At the top of a lifter's steering handle, a cross bar passes through a light tubular arm. The arm is too weak there by itself, so it needs a reinforcing piece.

Datum: where the bar's axis crosses the arm's axis; x along the bar, z up the arm.
- Arm: tube 40 (x) × 30 (y), wall 2. It ends at z 85, and the piece must slide on from that end with about 1 mm of play a side.
- Bar: 22 mm in diameter, through everything along x.
- An M8 dog-point screw enters from +y at z 0 and locks the bar. It needs a weld nut on the outside.
- An M8 bolt along x at z 35 fixes the piece to the arm. It runs through a spacer, 12 mm in diameter and 41.3 long, which lies across the arm and takes the bolt's pull; the piece must slide over that too.
- Load: 300 N on the bar at x 340, in the y direction.
- Number needed: 30 a year.

The 22 mm bar leaves the arm only about 4 mm of its 30 mm depth on each side of the hole. A sleeve of 50 × 40 × 4 tube fits over it with a 42 × 32 bore, the 1 mm of play asked for, and leaves almost 9 mm beside the hole.

It can't be counted on to take the bar's load off the arm. The 300 N push twists the joint with 102 N·m. With 1 mm of play the head could turn more than 3° before its walls bore on the arm, but the arm's own holes, 22.2 mm like the head's, stop the bar after about 0.3°. So the arm can get the whole twist. Its walls lie 38 mm apart between centres, so each takes about 2.7 kN, plus 150 N of the push itself. On a 2 mm wall that is a pressure of 64 MPa in the hole, well under the 235 at which S235 yields, but the strip beside the hole is weaker. Taken as a beam 22 mm long, 3.9 deep and 2 thick, built in at both ends and evenly loaded, it would see about 510 MPa at its middle. The tube's side behind it helps, but can't be counted on to halve that. The head's 4 mm walls would see 27 in the hole and about 41 in the strip if they took it all.

So with 22.2 mm holes in the arm, the piece doesn't relieve it. The arm's designer is asked to open those two holes to 23 mm, and the gap between head and arm is filled with epoxy as the head goes on, with the bar centred in the arm's holes. The bar then bears on the head alone, and the epoxy passes the twist to the arm over the head's whole length, at about 0.5 MPa.

The piece is 105 mm long, from z -30 to z 75. It covers both cross holes and leaves the arm's end free. The holes are 22.2 mm for the bar, 9 mm for the bolt, and 10.5 mm in the +y wall only for the locking screw.

S235 tube, sawn and drilled, takes the weld nut easily. The locking screw's hole is 10.5 mm to admit the pilot of a DIN 929 weld nut M8; the 9 mm that clears the screw would be 1.5 mm too small. The tube is bought with its inner seam scarfed, because the bore clears the bolt's spacer by only 0.7 mm in all. It is powder-coated.

The model, in build123d:

```python
"""Handle head. Its lower end lies on z = 0, so the bar's axis is at z = 30.

HEAD_FROM, BAR_Z and HEAD_BOLT_Z are heights above the handle's pivot.
"""

from build123d import *

HEAD = (50, 40, 4, 8)
CLEAR = {3: 3.2, 4: 4.5, 5: 5.5, 6: 6.6, 8: 9}  # clearance holes by screw size
HEAD_FROM = 620
HEAD_LENGTH = 105
HEAD_BOLT_Z = 685
BAR_Z = 650
BAR_HOLE = 22.2
NUT_PILOT = 10.5  # of the locking screw's weld nut, DIN 929 M8
LOW = (Align.CENTER, Align.CENTER, Align.MIN)
CUT = Mode.SUBTRACT


def tube_section(width, height, wall, radius, plane=Plane.XY):
    with BuildSketch(plane) as section:
        RectangleRounded(width, height, radius)
        RectangleRounded(width - 2 * wall, height - 2 * wall, radius - wall, mode=CUT)
    return section.sketch


def rod(d, start, end, mode=Mode.ADD):
    way = Vector(end) - Vector(start)
    with Locations(Plane(origin=start, z_dir=way)):
        Cylinder(d / 2, way.length, align=LOW, mode=mode)


def bore(d, start, end):
    rod(d, start, end, CUT)


def head_holes(shift, bolt):
    """The holes that arm and head share: the bar, its screw and the head's bolt."""
    bore(BAR_HOLE, (-HEAD[0], 0, BAR_Z - shift), (HEAD[0], 0, BAR_Z - shift))
    bore(CLEAR[8], (0, 0, BAR_Z - shift), (0, HEAD[1], BAR_Z - shift))
    bore(bolt, (-HEAD[0], 0, HEAD_BOLT_Z - shift), (HEAD[0], 0, HEAD_BOLT_Z - shift))


with BuildPart() as head:
    extrude(tube_section(*HEAD), HEAD_LENGTH)
    head_holes(HEAD_FROM, CLEAR[8])
    bore(NUT_PILOT, (0, 0, BAR_Z - HEAD_FROM), (0, HEAD[1], BAR_Z - HEAD_FROM))  # in the head only

result = head.part
```
